A rover watches its path with a small camera that is tilted by hand. This part holds the camera and hinges on a clamp. Datum: the tilt axis. x runs from it toward the camera (upward), y along the axis, z the way the camera looks; in mm.

- The clamp's lug fills y = 4 to 16, with a radius of 11. An M4 × 35 bolt squeezes it; the nut sits in the lug and the head side is free to y = −16.
- A notch in the lug begins 7.1 from the axis and lets a stop at z = −6 to 2 swing 15° each way.
- Camera board: 25 × 24, M2 holes at x = 52 and 64.5, y = ±10.5. The lens tip stands 6.5 above the board's back. Parts up to 2.9 high sit on its back.
- The lead leaves at the upper edge.
- Shade the lens from sun.
- Hand pushes of 10 N; up to 40 °C.
- Make ten a year.

Hinge, stop, camera seat and sun shade fit in one PETG print. It is printed on its back, so that the layers run along the plate and into the knuckle, the way a hand bends it.

The knuckle is 12 mm across and fills y = −16 to 4. Its end face bears straight on the lug, so the bolt has no gap to close. Beside it, a tongue starts 7.5 mm from the axis and enters the lug's notch as the tilt stop.

The plate is 3 mm thick, stiffened by a wedge that falls from 8 mm at the hinge to 4 mm near the camera. It widens to 72 mm and ends at x = 88, more than the camera itself needs.

Four bosses hold the board at z = 3, 6 mm clear of the plate, which leaves room for the parts on its back. Their 1.9 mm pilots take 2.2 mm tapping screws. A hood with 2 mm walls stands 7.5 mm beyond the lens tip. A gap for the lead that ran up to the rim at z = 17 would let sun from above and ahead shine through it onto the lens. So the top wall is closed from z = 6 to 17, and the lead is threaded in through a window below it, 18 mm wide and 9 mm high, which PETG bridges without supports. The lens lies level with the upper holes, 12.5 mm from this wall, so sun more than 59° above the line of sight is kept off its middle; lower sun from ahead still reaches it.

The model, in CadQuery:

```python
"""Camera plate. The tilt axis is y, the camera looks along z."""

import cadquery as cq

M4_CLEAR = 4.5
FINE_PILOT_D = 1.9
LUG_R = 11
LUG_W = 12
KNUCKLE_R = 6
KNUCKLE_W = 32
TONGUE = (7.5, 8)
PLATE_L, PLATE_W, PLATE_T, PLATE_TAPER, PLATE_CAMERA, PLATE_BOSS_Z, PLATE_HOOD_H = 88, 72, 3, 50, 62, 3, 14
PLATE_WINDOW = (18, 9)  # width and height of the lead's way through the hood
CAMERA = (25, 24, 1)
CAMERA_HOLES = [(x, y) for x in (-10.5, 10.5) for y in (-10, 2.5)]

PLATE_SEAT = cq.Plane(origin=(PLATE_CAMERA, 0, PLATE_BOSS_Z), xDir=(0, -1, 0), normal=(0, 0, 1))

back, hood = cq.Workplane("XY", origin=(0, 0, -KNUCKLE_R)), PLATE_CAMERA - CAMERA[1] / 2 - 4
outline = [
    (x, s * w / 2)
    for s in (-1, 1)
    for x, w in ((0, KNUCKLE_W), (LUG_R + 1, KNUCKLE_W), (PLATE_TAPER, PLATE_W), (PLATE_L, PLATE_W))[::-s]
]
plate = (
    back.polyline(outline).close().extrude(PLATE_T)
    .edges("|Z").filter(lambda e: e.Center().x > 2 * LUG_R).fillet(4)
)

knuckle = cq.Workplane("XZ").circle(KNUCKLE_R).extrude(KNUCKLE_W / 2, both=True)
web = (
    cq.Workplane("XZ")
    .polyline([
        (-KNUCKLE_R / 2, -KNUCKLE_R),
        (hood, -KNUCKLE_R),
        (hood, PLATE_T + 1 - KNUCKLE_R),
        (TONGUE[0], TONGUE[1] - KNUCKLE_R),
        (-KNUCKLE_R * 0.9, -KNUCKLE_R * 0.4),
    ])
    .close()
    .extrude(KNUCKLE_W / 2, both=True)
)
plate = plate.union(knuckle).union(web)

tongue = (
    cq.Workplane("XY", origin=(TONGUE[0], (KNUCKLE_W - LUG_W) / 2, -KNUCKLE_R))
    .box(LUG_R - TONGUE[0] + 1, LUG_W, TONGUE[1], centered=(False, True, False))
)
lug_gap = (
    cq.Workplane("XY", origin=(TONGUE[0] - 4 * KNUCKLE_R, KNUCKLE_W / 2 - LUG_W, -KNUCKLE_R))
    .box(4 * KNUCKLE_R, 2 * LUG_W, 2 * KNUCKLE_R, centered=False)
)
bolt = cq.Workplane("XZ").circle(M4_CLEAR / 2).extrude(KNUCKLE_W / 2, both=True)
plate = plate.union(tongue).cut(lug_gap).cut(bolt)

# sun hood round the camera
hood_h = KNUCKLE_R + PLATE_BOSS_Z + PLATE_HOOD_H
hood_inside = (
    back.center(PLATE_CAMERA, 0).rect(CAMERA[1] + 6, CAMERA[0] + 6).extrude(hood_h)
    .edges("|Z").fillet(2)
)
hood_wall = (
    back.center(PLATE_CAMERA, 0).rect(CAMERA[1] + 10, CAMERA[0] + 10).extrude(hood_h)
    .edges("|Z").fillet(4)
    .cut(hood_inside)
)
# window for the lead; the wall above it shades the lens
window = (
    cq.Workplane("XY", origin=(PLATE_CAMERA, 0, PLATE_T - KNUCKLE_R))
    .box(CAMERA[1], *PLATE_WINDOW, centered=(False, True, False))
)
plate = plate.union(hood_wall).cut(window)

bosses = cq.Workplane(PLATE_SEAT).pushPoints(CAMERA_HOLES).circle(2.6).extrude(-(PLATE_BOSS_Z + KNUCKLE_R))
pilots = cq.Workplane(PLATE_SEAT).pushPoints(CAMERA_HOLES).circle(FINE_PILOT_D / 2).extrude(-7)
plate = plate.union(bosses).cut(pilots)

result = plate
```
